One shaft carries a motor rotor, a fan and a dry vacuum pump's rotor at 2,800 rpm. Positions in mm from the inner face of the pump-side bearing, plus toward the pump:

- Bearings 6202 (bore 15, width 11, inner ring 21.4 outside, outer ring 21.8 inside): 0 to 11 and -120 to -109.
- Motor core, bore 19.96, pressed on from the fan end: -65.5 to -30.5.
- Lip seal for 12 mm: 13 to 16.
- Pump rotor, bore 12: 19 to 47, where a plate closes the pump. It must float axially on a 4 x 4 x 20 key centred at 33, its top 7.5 from the axis.
- Fan hub, bore 11.9 with a flat 5 from the axis: -152 to -132, kept by a DIN 6799 clip for a 9 mm groove.

Torque is 0.5 N m. Vacuum pulls the pump rotor sideways with 69 N, and it clears its bore by 0.07. The pump draws damp air and has no oil. 3,000 a year.

Rust under the pump rotor would stop it floating, and there is no oil to prevent it, so the shaft is 420 stainless, turned and then ground on its seats.

Everything slides on from an end, so the diameters fall outward from a 22 mm collar. The core is pressed up to this collar on a 20 mm seat, 0.04 mm over its bore, after passing a 19.4 mm length freely. At the pump-side bearing the collar steps down to 20 mm for the last 3 mm: at 22 it would rub on the outer ring.

The pump end is 11.97 mm, a sliding fit. The bending is worst where it meets the 15 mm seat: 69 N x 21 mm over 168 mm³ is 8.6 MPa. Stiffness matters more, and I estimate 0.004 mm of sag at the rotor, little against 0.07. The end stops 1 mm short of the closing plate.

The keyway's floor is 3.5 mm from the axis. At the other end a flat turns the fan, and a groove takes its clip.

The model, in build123d:

```python
"""Shaft, about z, with the pump toward +z. The inner face of the pump-side bearing, the brief's zero, is at z = 55."""

from build123d import *

HOUSING_X = -50
HOUSING_L = 114
CORE_L = 35
BEARING_BORE = 15
BEARING_W = 11
FRONT_T = 7
FRONT_SEAT = 2
REAR_SEAT = 16.5
WAVE_H = 1.5
FAN_Z = 27
FAN_HUB_L = 20
FAN_FLAT = 5
CLIP_PLAY = 0.2
SHAFT_D = 12
SHAFT_PLAY = 0.03
CAGE_SEAT = 20
COLLAR_D = 22
KEY_W = 4
KEY_L = 20
KEY_FLOOR = 3.5
CYLINDER_L = 28
PLATE_T = 3
SHIELD_X = HOUSING_X + HOUSING_L
CORE_X = HOUSING_X + (HOUSING_L - CORE_L) / 2
CYLINDER_X = SHIELD_X + FRONT_T + PLATE_T
BEARINGS_X = (HOUSING_X - REAR_SEAT + WAVE_H, SHIELD_X + FRONT_SEAT - BEARING_W)
FAN_X, KEY_X = HOUSING_X - FAN_Z, CYLINDER_X + CYLINDER_L / 2
CLIP_X, CLIP_GROOVE = FAN_X - FAN_HUB_L - CLIP_PLAY, (9, 1.15)  # DIN 6799
SHAFT_START, FLAT_END = CLIP_X - 4.8, FAN_X + 0.5
SHAFT_STEPS = [(SHAFT_D - SHAFT_PLAY, FAN_X), (14.8, BEARINGS_X[0] - 1), (BEARING_BORE, BEARINGS_X[0] + BEARING_W),
               (CAGE_SEAT - 0.6, CORE_X - 1), (CAGE_SEAT, CORE_X + CORE_L), (COLLAR_D, BEARINGS_X[1] - 3),
               (CAGE_SEAT, BEARINGS_X[1]), (BEARING_BORE, BEARINGS_X[1] + BEARING_W + 1),
               (SHAFT_D - SHAFT_PLAY, CYLINDER_X + CYLINDER_L - 1)]  # diameter, and where it ends
DOWN = (Align.CENTER, Align.CENTER, Align.MAX)
CUT = Mode.SUBTRACT


def turned(*profile):
    """A solid about z through (radius, z)."""
    with BuildPart() as p:
        with BuildSketch(Plane.XZ):
            Polygon(*profile, align=None)
        revolve(axis=Axis.Z)
    return p.part


def ring(outer, bore, length):
    return turned((bore / 2, 0), (outer / 2, 0), (outer / 2, length), (bore / 2, length))


def shaft_profile():
    """(radius, z) from the fan's end to the pump's, with a chamfer on each end and shoulder."""
    steps = [(0, SHAFT_START), *SHAFT_STEPS, (0, None)]
    points = []
    for (d, z), (following, _) in zip(steps, steps[1:]):
        a, b = d / 2, following / 2
        c = min(abs(b - a), 0.5)
        points += [(a, z), (b - c, z), (b, z + 0.5)] if b > a else [(a, z - 0.5), (a - c, z), (b, z)]
    return list(dict.fromkeys((round(r, 3), z) for r, z in points))


with BuildPart() as p:
    add(turned(*shaft_profile()))
    with Locations((0, 0, CLIP_X - CLIP_GROOVE[1])):
        add(ring(SHAFT_D + 1, *CLIP_GROOVE), mode=CUT)
    with Locations((0, FAN_FLAT + 2, FLAT_END)):
        Box(SHAFT_D, 4, 30, align=DOWN, mode=CUT)
    with BuildSketch(Plane((0, KEY_FLOOR, KEY_X), x_dir=(0, 0, 1), z_dir=(0, 1, 0))):
        SlotOverall(KEY_L, KEY_W)
    extrude(amount=KEY_W, mode=CUT)

result = p.part
```
